- Joins the skins at a corner of an aircraft's tail, where a flat top meets a panel sloping down at 43.5°.
- Datum: leading edge at the corner; distances run aft.
- The spar's rear face is at 35 mm, and the trailing edge at 161.
- Skins: 0.5 mm thick, mitred on the bisecting plane. Inside they are about 14 mm apart at the spar, narrowing to about 3 mm at 145.
- Nearest ribs: 18 mm from the corner on the panel, and 95 on the top.
- Load: 30 N of air load on the panel. The spar takes the bending; the skins must pass shear and twist round the corner.
- Far aft, so mass counts.
- 400 a year, glued in for good.

Skins of 0.5 mm can't be glued edge to edge at a mitre, so they need something behind them to lap on. I print an elbow in ASA that fits inside the corner and reaches 12 mm from it both ways, measured at mid-thickness. That stays 6 mm clear of the panel's rib. As the mitre leans, the skins outside the bend get a land of up to 15 mm, and those inside it as little as 9 mm, which is still 18 times their thickness.

Its outline is the inside of the skins less 0.15 mm for glue. It starts on the spar's rear face, where it is bonded, and runs aft to 145 mm, where it is only 3 mm thick.

To save mass I hollow it, leaving walls of 1.8 mm under the lands and a 2 mm web between the two rooms to keep them from caving in. Behind 113 mm it is thin enough to stay solid. The rooms run right through from end to end, and a lean of 43.5° prints without support.

The part in CadQuery (millimetres):

```python
"""Rear tail knee."""

import math
import cadquery as cq

TAIL_WALL = 0.5
BOND = 0.15
TAIL_HALF = 0.048
TE_TRIM = 4  # the aerofoil's feather edge is trimmed back so far
TAIL_SLOPE, TAIL_PANEL, TAIL_TE = 43.5, 443, 1388
TAIL_LE = (1227, 1211)  # at the corner, at the panel's lower end
TAIL_SPAR_Y = 1261
TAIL_SPAR_SHEET = 2
KNEE_LAP = 12
KNEE_WALL = 1.8


def foil(lead, trail, ratio, inset=0.0, end=math.inf, least=0.0, count=16):
    """One side of a four-digit aerofoil as (y, height) from the nose aft; it stops at end, or where it is least high."""
    chord = trail + TE_TRIM - lead
    blunt = max(1, inset / (2 * ratio ** 2 * chord))
    rise = lambda u: ratio * chord * (2.969 * u - 1.26 * u ** 2 - 3.516 * u ** 4 + 2.843 * u ** 6 - 1.036 * u ** 8)

    def at(u):
        dy, dz = 2 * u * chord, blunt * (rise(u + 1e-5) - rise(u)) / 1e-5
        return lead + chord * u * u + inset * dz / math.hypot(dy, dz), rise(u) - inset * dy / math.hypot(dy, dz)

    a, b = 0.55, 1.0
    for _ in range(45):
        y, z = at(u := (a + b) / 2)
        a, b = (u, b) if z > least and y < end else (a, u)
    return [at(a * (k / count) ** 1.25) for k in range(count + 1)]


def foil_ring(lead, trail, above, below, inset=0.0, end=math.inf, least=0.3):
    """Both sides, from the trailing edge over the top, round the nose and back."""
    return foil(lead, trail, above, inset, end, least)[:0:-1] + [(y, -z) for y, z in foil(lead, trail, below, inset, end, least)]


def tail_chord(x):
    return TAIL_LE[0] + (TAIL_LE[1] - TAIL_LE[0]) * x / TAIL_PANEL, TAIL_TE


def knee(front, back, *hollows):
    """An elbow inside a corner of the tail. The skins of the panel and of the flat top are lapped on it.

    x runs down the panel from the corner, z out of the panel, and y aft; the leading edge at the corner is at y = 1227."""
    def section(inset, y0, y1):
        ring = foil_ring(*tail_chord(0), TAIL_HALF, TAIL_HALF, TAIL_WALL + BOND + inset, TAIL_TE - 16)
        window = cq.Workplane("YZ").center((y0 + y1) / 2, 0).rect(y1 - y0, 40).extrude(KNEE_LAP)
        return cq.Workplane("YZ").spline(ring).close().extrude(KNEE_LAP).intersect(window)

    elbow = section(0, front, back)
    for y0, y1 in hollows:
        elbow = elbow.cut(section(KNEE_WALL, y0, y1))
    elbow = elbow.mirror("YZ", union=True)

    slope = math.radians(TAIL_SLOPE / 2)
    normal = (math.cos(slope), 0, math.sin(slope))
    corner = cq.Plane(origin=(0, 0, 0), xDir=(0, 1, 0), normal=normal)
    panel_side = cq.Workplane(corner).center((front + back) / 2, 0).rect(200, 80).extrude(40)
    return elbow.intersect(panel_side).mirror(normal, (0, 0, 0), union=True)


result = knee(TAIL_SPAR_Y + TAIL_SPAR_SHEET / 2, TAIL_TE, (1264, 1298), (1300, 1340))
```
